A timing belt runs behind a flat aluminium plate, and its back rides on ball bearings. Each of these needs a piece that carries it at the belt's height.

The belt's centre is 7.5 mm from the plate's face. The bearing is a 696: bore 6, outside 15, width 5; its inner ring is 8.9 across at the face. An M4 screw holds it to the plate from outside. One of the two places is a 4.5 mm slot in which the screw slides to tension the belt, and the piece must slide with it.

The bearing is loaded sideways with up to 80 N. There are two in each machine, 800 a year. Belt dust, no oil.

Centring the 5 mm bearing on the belt puts its inner face at 7.5 − 2.5 = 5 mm from the plate. The bush is therefore a collar 5 high with a journal above it. It is turned from free-cutting steel in one chucking, so that journal and foot are square, then blackened.

The collar is 8 across. That is wide enough to stand on the plate over a 4.5 slot, and still inside the 8.9 inner ring, so it cannot rub on the turning ring.

The journal is 5.99 and only 4.9 long. It ends 0.1 short of the bearing's face, so the screw's head clamps the inner ring and, through it, the collar. A 4.2 bore passes the M4 screw. At the journal's foot the 80 N acts only 2.5 mm away, so strength does not govern.

CAD program (build123d, mm):

```python
"""Idler bush."""

from build123d import *

IDLER_BEARING = (6, 15, 5)
AXLE_BORE = 4.2
BELT_PLANE = 7.5
IDLER_COLLAR, IDLER_JOURNAL = BELT_PLANE - IDLER_BEARING[2] / 2, IDLER_BEARING[2] - 0.1
BUSH_D, BUSH_COLLAR_D = 5.99, 8


def rounded(corners):
    """A face from corners (x, y) or (x, y, radius)."""
    with BuildSketch() as face:
        Polygon(*[c[:2] for c in corners], align=None)
        for x, y, radius in (c for c in corners if len(c) == 3):
            fillet(face.vertices().sort_by_distance((x, y, 0))[0], radius)
    shape = face.sketch.face()
    return shape if shape.normal_at().Z > 0 else -shape


def turned(corners):
    """A half section (radius, z), ready to be revolved about Z."""
    return Plane.XZ * rounded(corners)


r, end = BUSH_D / 2, IDLER_COLLAR + IDLER_JOURNAL
with BuildPart() as bush:
    revolve(turned([(AXLE_BORE / 2, 0), (BUSH_COLLAR_D / 2, 0), (BUSH_COLLAR_D / 2, IDLER_COLLAR), (r, IDLER_COLLAR),
                    (r, end - 0.3), (r - 0.3, end), (AXLE_BORE / 2, end)]), Axis.Z)

result = bush.part
```
